Each end of a servo motor's stator tooth needs a cap that insulates and guides the coil; with twelve teeth a motor, that makes 144,000 caps a year. Heights count from the iron's end face and radii from the motor's axis. The tooth is 5.2 mm wide, its slots run from 21.8 to 31 mm radius, and the next tooth stands at 30°. Two 0.2 mm slot liners reach 2.5 mm past the iron and must be carried on. The iron has an oblong slot, 3 mm radially by 1.5 mm, at 31.8 mm radius. The coil has 62 turns of 0.7 mm wire, twelve to a layer in the first four layers, and may rise to 7.3 mm at the yoke. At one end of the tooth the wire's ends wrap three times round 0.8 mm square pins at 32.15 mm radius, 2.2 mm either side of centre, under a circuit board at 8.5 mm. At the other end the housing narrows to 34.3 mm radius, and the front shield's rim stands at 9 mm. The rotor turns inside 20.5 mm; the winding works at 250 V and 90 °C.

The cap must insulate, stay stiff under winding tension and resist flame, so it is moulded in PBT-GF30 V0.

A peg 0.08 mm oversize and 2.5 mm long presses into the iron. Being oblong, it squares the cap as well as holding it. The foot is as tall as the liners' overhang, 2.5 mm, and backs them to their ends.

The wire bends over a saddle 3.5 mm high with 0.9 mm edges. Four full layers rise to 6.0 mm, so the inner cheek is 6.5 mm high. It starts at 21 mm radius, 0.5 mm clear of the rotor. The outer cheek reaches 8.5 mm, where its two wings carry the board. At the other end that is 0.5 mm short of the shield's rim, and the cheek's rounded corners, at 34.0 mm radius, clear the housing by 0.3 mm.

Between the wings a bay at 5.5 mm holds the pins. Three wraps add 2.1 mm and stay under the board. The pin holes are 1.05 mm round, so a square pin's corners bite.

A hollow under the saddle leaves about 1.2 mm at its sides and roof, which limits sinking there. The outer cheek stays solid, 2.7 mm thick and 4.3 mm with the foot behind it, so it can still sink or hold voids. The mould must be gated there, so that packing feeds the thick part, and the first caps cut through to look for voids at the pin holes and the peg's root.

The part in FreeCAD (millimetres):

```python
"""Tooth insulator. Caps one end of a tooth, which lies along X. Its foot carries the liners on past the iron, and they end under its saddle and cheeks."""

from math import radians, tan
import FreeCAD as App
import Part
from FreeCAD import Vector

DRAFT = 1.5
EDGE_BREAK = 0.3
TOOTH_W = 5.2
SLOT_START = 21.8
SLOT_END = 31
SLOT_R = 0.5
PEG_AT, PEG_W, PEG_L, PEG_H, PEG_PRESS = 31.8, 1.5, 3, 2.5, 0.08
LINER_T = 0.2
LINER_OVER = 2.5
SADDLE_H, SADDLE_R, SADDLE_END, SADDLE_WALL = 3.5, 0.9, 33.5, 1.2
CHEEK_IN_W, CHEEK_IN_H, CHEEK_IN_T, CHEEK_OUT_W, CHEEK_OUT_H, CHEEK_R, CHEEK_DRAFT = 10.8, 6.5, 1, 14, 8.5, 1.5, 0.75
PIN_BAY_W, PIN_BAY_FLOOR, START_NOTCH = 7.4, 5.5, 1.2
PIN_DEPTH = 2.8
PIN_SEAT_D = 1.05
PIN_POINTS = [(32.15, 2.2), (32.15, -2.2)]  # start and finish of the coil


def lean(depth, angle=DRAFT):
    return abs(depth) * tan(radians(angle))


def outline(x1, x2, width, z=0, r1=0, r2=0):
    """Rectangle from x1 to x2, centred on the X axis, with corner radius r1 at x1 and r2 at x2."""
    edges = []
    first = last = None
    for x, sx, sy, r, angle in (
        (x1, -1, -1, r1, 180),
        (x2, 1, -1, r2, 270),
        (x2, 1, 1, r2, 0),
        (x1, -1, 1, r1, 90),
    ):
        centre = Vector(x - sx * r, sy * (width / 2 - r), z)
        # the corner is passed counterclockwise
        if sx == sy:
            begin, end = centre + Vector(sx * r, 0, 0), centre + Vector(0, sy * r, 0)
        else:
            begin, end = centre + Vector(0, sy * r, 0), centre + Vector(sx * r, 0, 0)
        if last is None:
            first = begin
        else:
            edges.append(Part.makeLine(last, begin))
        if r > 0:
            edges.append(Part.makeCircle(r, centre, Vector(0, 0, 1), angle, angle + 90))
        last = end
    edges.append(Part.makeLine(last, first))
    return Part.Wire(edges)


def drafted(x1, x2, width, start, end, angle=DRAFT, r1=0, r2=0):
    """Prism of an outline at the height start, which narrows toward the height end."""
    d = lean(end - start, angle)
    wide = outline(x1, x2, width, start, r1, r2)
    narrow = outline(x1 + d, x2 - d, width - 2 * d, end, max(r1 - d, 0), max(r2 - d, 0))
    return Part.makeLoft([wide, narrow], True, True)


inner, outer, depth = SLOT_START + LINER_T, SLOT_END - LINER_T, SLOT_END - SLOT_START
start = inner - CHEEK_IN_T

# foot
up = Vector(0, 0, LINER_OVER)
foot = Part.Face(outline(start, SLOT_END, CHEEK_IN_W)).extrude(up)
foot = foot.fuse(Part.Face(outline(outer, SADDLE_END, CHEEK_OUT_W, r2=CHEEK_R)).extrude(up))
slot = Part.Face(outline(SLOT_START, SLOT_END, depth, r1=SLOT_R, r2=SLOT_R)).extrude(up)
for side in (-1, 1):
    foot = foot.cut(slot.translated(Vector(0, side * (TOOTH_W + depth) / 2, 0)))

saddle_w = TOOTH_W + 2 * LINER_T
saddle = Part.makeBox(depth, saddle_w, SADDLE_H - LINER_OVER, Vector(inner - LINER_T, -saddle_w / 2, LINER_OVER))
saddle = saddle.makeFillet(SADDLE_R, [
    e for e in saddle.Edges
    if abs(e.CenterOfMass.z - SADDLE_H) < 1e-4 and abs(e.CenterOfMass.y) > saddle_w / 4
])

inner_cheek = drafted(start, inner, CHEEK_IN_W, LINER_OVER, CHEEK_IN_H, CHEEK_DRAFT)
inner_cheek = inner_cheek.makeFillet(CHEEK_R, [
    e for e in inner_cheek.Edges
    if abs(e.CenterOfMass.z - CHEEK_IN_H) < 1e-4 and abs(e.CenterOfMass.y) > CHEEK_IN_W / 4
])
outer_cheek = drafted(outer, SADDLE_END, CHEEK_OUT_W, LINER_OVER, CHEEK_OUT_H, CHEEK_DRAFT, r2=CHEEK_R)

insulator = foot.multiFuse([saddle, inner_cheek, outer_cheek]).removeSplitter()

hollow = drafted(
    SLOT_START + SADDLE_WALL / 2, SLOT_END - 1.5 * SADDLE_WALL, TOOTH_W - 2 * SADDLE_WALL,
    0, SADDLE_H - SADDLE_WALL, r1=SLOT_R, r2=SLOT_R,
)
insulator = insulator.cut(hollow)

# bay for the pins between the two wings that carry the connection board, and the notch for the start of the winding
x = outer - CHEEK_IN_T
for width, floor in ((PIN_BAY_W, PIN_BAY_FLOOR), (START_NOTCH, SADDLE_H)):
    low, high = width / 2, width / 2 + lean(CHEEK_OUT_H)
    top = floor + CHEEK_OUT_H
    profile = Part.makePolygon([
        Vector(x, -low, floor),
        Vector(x, low, floor),
        Vector(x, high, top),
        Vector(x, -high, top),
        Vector(x, -low, floor),
    ])
    insulator = insulator.cut(Part.Face(profile).extrude(Vector(depth, 0, 0)))

for px, py in PIN_POINTS:
    insulator = insulator.cut(Part.makeCylinder(PIN_SEAT_D / 2, PIN_DEPTH, Vector(px, py, PIN_BAY_FLOOR - PIN_DEPTH)))

# the oblong peg is pressed into the stack, and holds and squares the cap for winding
r = (PEG_W + PEG_PRESS) / 2
x1, x2 = PEG_AT - (PEG_L - PEG_W) / 2, PEG_AT + (PEG_L - PEG_W) / 2
peg = Part.Face(Part.Wire([
    Part.makeLine(Vector(x1, -r, 0), Vector(x2, -r, 0)),
    Part.Arc(Vector(x2, -r, 0), Vector(x2 + r, 0, 0), Vector(x2, r, 0)).toShape(),
    Part.makeLine(Vector(x2, r, 0), Vector(x1, r, 0)),
    Part.Arc(Vector(x1, r, 0), Vector(x1 - r, 0, 0), Vector(x1, -r, 0)).toShape(),
])).extrude(Vector(0, 0, -PEG_H))
peg = peg.makeChamfer(EDGE_BREAK, [e for e in peg.Edges if abs(e.CenterOfMass.z + PEG_H) < 1e-4])

result = insulator.fuse(peg).removeSplitter()
Part.show(result)
```
